Design the upper end face of a low towing vehicle, the same at both ends: 400 a year.

Heights are from the floor, other distances from the axle or the vehicle's middle. The face stands on the nose's front edge, 510 mm out at height 145, and leans back to 480 at 388, where the lid lies. The vehicle is 450 wide. The side walls' edges run from 429 out at height 145 to 399 at 388.

A control panel of 297 × 139 mm sits in the face, its middle 79 down the slope from the top, on a frame welded behind. Its stop button may be struck with 200 N. At the front only, vertical aerials with a 27 mm foot stand at the lower corners, 206 from the middle and 496 out. Their leads, with plugs 9 mm across, enter next to them, 231 down the slope.

One folded sheet makes the face, both corners and the joints to the sides. At 400 a year it is laser-cut S235 and needs no tool of its own. At 3 mm it welds easily to the walls.

The corners are cut back by 55 mm at 45 degrees. At the bottom this leaves 2 mm between sheet and aerial foot; a square corner would stand where the aerials do. Behind each facet, a 25 mm return meets the side wall, so the weld lies on a flat face and not on a bend. The four bends have a 6 mm inner radius.

The window is 302 × 144 mm, 2.5 larger than the panel all round. Only 7 mm of sheet remain above it. That strip is weak by itself and relies on the welded frame when the stop button is struck. A 10 mm hole in each facet passes the aerial's plug. At the rear, where no aerials stand, a blind grommet closes it.

The part in CadQuery (millimetres):

```python
"""Cowl. The leaning end face with its two corner facets; z is out of the face, y up the slope. The origin is the middle of the face's top edge, 480 out from the axle and 388 above the floor."""

import math
import cadquery as cq

LENGTH, WIDTH, HEIGHT = 1250, 450, 410
COVER_T = 2
SKIN_T = 3
DECK_T = 20
TOP = HEIGHT - DECK_T - COVER_T
HALF_W = WIDTH / 2
CROWN_Y, NOSE_Y, LEDGE_Z = 480, 510, 145
FACET, COWL_R, RETURN = 55, 6, 25
LEAN = math.atan2(NOSE_Y - CROWN_Y, TOP - LEDGE_Z)
WINDOW_W = 302
WINDOW_H = 144
WINDOW_Y = -79
AERIAL_WAY, AERIAL_HOLE = (195, -231), 10  # across and up the slope: each aerial's lead goes in through a corner facet


def mirrored(half):
    """An outline from its half at +x."""
    return half + [(-x, y) for x, y in reversed(half)]


AERIAL_WAYS = [
    cq.Plane((s * AERIAL_WAY[0], AERIAL_WAY[1], HALF_W - FACET - AERIAL_WAY[0]), (0, 1, 0), (s, 0, 1))
    for s in (-1, 1)
]  # on the cowl

level = cq.Plane((0, 0, 0), (1, 0, 0), (0, math.cos(LEAN), math.sin(LEAN)))
storey = (  # from the lid down to the nose
    cq.Workplane(level)
    .rect(LENGTH, LENGTH)
    .extrude(-(TOP - LEDGE_Z - SKIN_T * math.sin(LEAN)))
)
plan = mirrored([(HALF_W, -FACET - RETURN), (HALF_W, -FACET), (HALF_W - FACET, 0)])
block = (
    cq.Workplane("XZ", origin=(0, 40, 0))
    .polyline(plan)
    .close()
    .extrude(300)
    .edges("|Y and (not <Z)")
    .fillet(COWL_R + SKIN_T)
    .intersect(storey)
)

# the skin is the block's outside, without its back and its two level ends
skin = block.faces("not <Z").filter(lambda f: abs(f.normalAt().y) < 0.5).vals()
plates = [cq.Solid.makeSolid(face.thicken(-SKIN_T).Shells()[0]) for face in skin]
cowl = cq.Workplane(obj=plates[0].fuse(*plates[1:]).clean())

window = (
    cq.Workplane("XY", origin=(0, WINDOW_Y, 0))
    .rect(WINDOW_W, WINDOW_H)
    .extrude(-SKIN_T)
    .edges("|Z")
    .fillet(2)
)
cowl = cowl.cut(window)
for way in AERIAL_WAYS:  # passes an SMA plug
    cowl = cowl.cut(cq.Workplane(way).circle(AERIAL_HOLE / 2).extrude(-2 * SKIN_T))

result = cowl
```
